At the front of a planter, a free-turning roller presses mulch film onto a soil bed and carries the front of the machine, an estimated 3.5 kN. It runs between two bearings whose inner faces are 1,384 mm apart, and end plugs that are made to suit will join it to them. Its axis can be set to suit its diameter. The film comes from a roll up to 200 mm across, whose axis is 230 mm above the bed and 190 ahead of the roller's. The film is 1,400 mm wide and must not be cut or creased. Soil is wet and sometimes stony. Twenty rollers a year.

The roller has to be long, smooth and light, and stock steel tube gives all three with two saw cuts and two rounded edges. It is 1,380 mm long, which leaves 2 mm to the bearing at each end. The film reaches 10 mm past it on each side.

The tube is 152.4 mm across with a 2 mm wall. If a high spot in the bed took the whole 3.5 kN at mid-length, the moment would be 3,500 x 1.38 / 4 = 1.2 kN m. The section modulus is 35,100 mm³, so that is 34 MPa in S235. The tube weighs about 10 kg.

With its axis 76 mm above the bed, the roller clears a full film roll by 68 mm. The surface is plain from end to end, and is powder coated against rust. The film runs over the outer edges of both ends, which the saw leaves square and sharp, and they would cut it. So both outer edges are rounded to a radius of 1 mm, half the wall, and smoothed before the tube is coated. If the end plugs are welded in, that is done before the rounding, which the weld could spoil on so thin a wall. The thin wall can still be dented by a sharp stone.

The model, in FreeCAD:

```python
"""Laying roller."""

import FreeCAD as App
import Part
from FreeCAD import Vector

LAYER_D = 152.4
LAYER_WALL = 2
LAYER_HALF = 690
LAYER_EDGE = 1  # radius of the outer end edges, which the film runs over

bore_d = LAYER_D - 2 * LAYER_WALL

base = Vector(0, 0, -LAYER_HALF)
roller = Part.makeCylinder(LAYER_D / 2, 2 * LAYER_HALF, base)
end_edges = [
    e for e in roller.Edges
    if isinstance(e.Curve, Part.Circle) and abs(abs(e.CenterOfMass.z) - LAYER_HALF) < 1e-3
]
roller = roller.makeFillet(LAYER_EDGE, end_edges)

result = roller.cut(Part.makeCylinder(bore_d / 2, 2 * LAYER_HALF, base))
Part.show(result)
```
